- Covers a small servo motor that sticks out of the front of a robot's wrist, beside the tool.
- Datum: the motor's axis and the front of the gasket on the wrist, which the cap closes on.
- The motor is 40 square and ends 101 mm from that gasket face. For belt tension it shifts 1.2 mm toward or away from the tool's axis.
- Its two plugs stand out to 36 mm from the motor's axis, on one side, square to the direction of that shift.
- The tool turns about a parallel axis 96.9 mm away. From 61 mm ahead of the face onward it sweeps a radius of 67.
- Welding spatter, dust, knocks from frames. IP54.
- 300 wanted yearly.

Space is short toward the tool, which leaves 29.9 mm from the motor's axis. The cap's wall there is 5 mm thick and stands 28.8 out at the joint. With 1° of draft it has drawn in to 27.7 where the tool begins, so about 2 mm stay free.

A deep cup that must stand spatter and knocks suits a sand casting in A356. A folded sheet box would have seams to seal. Core and outside taper the same way, so the walls stay even and the pattern draws.

The room is 50 x 62 at the mouth and 103 deep, which leaves 2 mm past the motor's end. It is set off to one side, because the plugs need 36 mm there and the motor only 20 on the other.

The two end walls are 9 thick instead of 5. They take four M4 threads, 14 deep, for screws from behind the wrist, so no screw head faces the spatter. Only the joint face is milled.

The model, in build123d:

```python
"""Cap of the J6 motor, which turns the tool.

z = 0 is the joint face, and z runs forward. The origin lies on the tool's axis; the motor's axis is at x = 96.9, y = 0, and its plugs point to -y.
"""

import math
from collections import namedtuple
from functools import cache
from build123d import *

STOCK = 3  # on each machined face of a casting
DRAFT = 1.5
LEAD = 0.5  # chamfer at the mouth of a seat
PITCH = {3: 0.5, 4: 0.7, 5: 0.8, 6: 1, 8: 1.25, 10: 1.5, 12: 1.75, 16: 2}
WAY = {s + a: Vector(*[(1 if s == "+" else -1) * (a == b) for b in "XYZ"]) for s in "+-" for a in "XYZ"}


def spot(side, level, at=(0, 0)):
    point = list(at[:2])
    point.insert("XYZ".index(side[1]), level)
    return Vector(*point)


def on(side, level, at=(0, 0)):
    return Plane(spot(side, level, at), x_dir=spot(side, 0, (1, 0)), z_dir=WAY[side])


def polar(r, angle, at=(0, 0)):
    return at[0] + r * math.cos(math.radians(angle)), at[1] + r * math.sin(math.radians(angle))


def grid(us, vs):
    return [(u, v) for u in us for v in vs]


def oblong(u0, u1, v0, v1, r):
    return [(u0 + r, v0 + r, r), (u1 - r, v0 + r, r), (u1 - r, v1 - r, r), (u0 + r, v1 - r, r)]


def grown(outline, by):
    return [(u, v, r + by) for u, v, r in outline]


def arcs(outline):
    """Each circle with the angles at which the outline meets and leaves it."""
    out = [math.degrees(math.atan2(b[1] - a[1], b[0] - a[0]) - math.acos((a[2] - b[2]) / math.dist(a[:2], b[:2]))) for a, b in zip(outline, outline[1:] + outline)]
    return [(c, a, a + ((b - a) % 360 if c[2] >= 0 else -((a - b) % 360))) for c, a, b in zip(outline, out[-1:] + out, out)]


def sketch(outline, side="+Z", level=0):
    if len(outline) == 1:
        return Face(Wire.make_circle(outline[0][2], on(side, level, outline[0])))
    bends = [[spot(side, level, polar(c[2], t, c)) for t in (a, (a + b) / 2, b)] for c, a, b in arcs(outline)]
    edges = []
    for bend, after in zip(bends, bends[1:] + bends):
        if (bend[0] - bend[2]).length > 1e-6:
            edges.append(Edge.make_three_point_arc(*bend))
        if (bend[2] - after[0]).length > 1e-6:
            edges.append(Edge.make_line(bend[2], after[0]))
    return Face(Wire(edges))


def round_solid(profile, side="+Z", at=(0, 0)):
    """A profile of (diameter, level) or (diameter, level, corner radius), revolved about the side's axis through at."""
    points = [spot(side, p[1], (at[0] + p[0] / 2, at[1])) for p in profile]
    face = Face(Wire.make_polygon(points))
    for p, point in zip(profile, points):
        if len(p) > 2:
            face = face.fillet_2d(p[2], [face.vertices().sort_by_distance(point)[0]])
    return Solid.revolve(face, 360, Axis(spot(side, 0, at), WAY[side]))


def steps(*lands):
    """The profile of a stepped shaft or bore from its lands (diameter, from, to)."""
    return [(0, lands[0][1]), *[(d, z) for d, *ends in lands for z in ends], (0, lands[-1][2])]


def drafted(outline, side, parting, ends, edge=0, draft=DRAFT):
    """A cast block: widest at the parting, drafted toward each end, where its edges are rounded."""
    with BuildPart() as block:
        for end in ends:
            out = ("+" if end > parting else "-") + side[1]
            face = sketch(outline, out, parting)
            extrude(face if face.normal_at().dot(WAY[out]) > 0 else -face, abs(end - parting), taper=draft)
        for end, r in zip(ends, edge if isinstance(edge, tuple) else (edge, edge)):
            if r:
                fillet([e for e in block.edges() if abs(e.center().dot(WAY["+" + side[1]]) - end) < 1e-3], r)
    return block.part


Cut = namedtuple("Cut", "name side level top outline kind", defaults=("face",))
Holes = namedtuple("Holes", "name side level points d depth kind through pitch frame", defaults=("drill", True, None, Location()))


def tapped(name, side, level, points, size, depth, through=False, pitch=None):
    return Holes(name, side, level, points, size, depth, "tap", through, pitch or PITCH[size])


SEAL_WAY = 2.5


def machine(features):
    """Takes the features out of the piece that is being built."""
    faces, seats, drills = [], [], []
    for f in features:
        out = 1 if f.side[0] == "+" else -1
        if isinstance(f, Holes):
            core = [(f.d - f.pitch, f.level - out * (f.depth + 3 * f.pitch), f.level - out * f.depth)] if f.kind == "tap" and not f.through else []
            drills += [f.frame * round_solid(steps(*core, (f.d, f.level - out * f.depth, f.level + out)), f.side, at) for at in f.points]
        elif f.kind == "groove":
            inner, outer = (2 * f.outline[0][2] + way * SEAL_WAY for way in (-1, 1))
            seats.append(round_solid([(inner, f.level), (outer, f.level), (outer, f.top + out), (inner, f.top + out)], f.side, f.outline[0]))
        elif f.kind in ("seat", "mouth"):
            d = 2 * f.outline[0][2]
            seats.append(round_solid([(0, f.level), (d, f.level), (d, f.top - out * LEAD), (d + 4 * LEAD, f.top + out * LEAD), (0, f.top + out * LEAD)], f.side, f.outline[0]))
        else:
            faces.append(Solid.extrude(sketch(f.outline, f.side, f.level), WAY[f.side] * (abs(f.top - f.level) + STOCK)))
    for tools in (faces, seats, drills):
        if tools:
            add(tools, mode=Mode.SUBTRACT)


POD_Z, POD_ROOM_Z = (-48, 32), (-39, 23)
POD = oblong(68, 128, *POD_Z, 9)  # the J6 motor's cap
POD_ROOM = oblong(73, 123, *POD_ROOM_Z, 6)
POD_L = 108  # to hold a stock motor with its brake and plugs
POD_SCREW_Z = (POD_Z[0] + 4.5, POD_Z[1] - 4.5)
POD_SCREWS = grid((80, 116), POD_SCREW_Z)


@cache
def pod_casting():
    return drafted(POD, "+Z", -STOCK, [POD_L], 6, draft=1) - drafted(POD_ROOM, "+Z", -STOCK - 1, [POD_L - 5], 3, draft=1)


POD_CUTS = [Cut("joint face", "-Z", 0, -STOCK, grown(POD, 70)), tapped("screws", "-Z", 0, POD_SCREWS, 4, 14)]

with BuildPart() as cap:
    add(pod_casting())
    machine(POD_CUTS)

result = cap.part
```
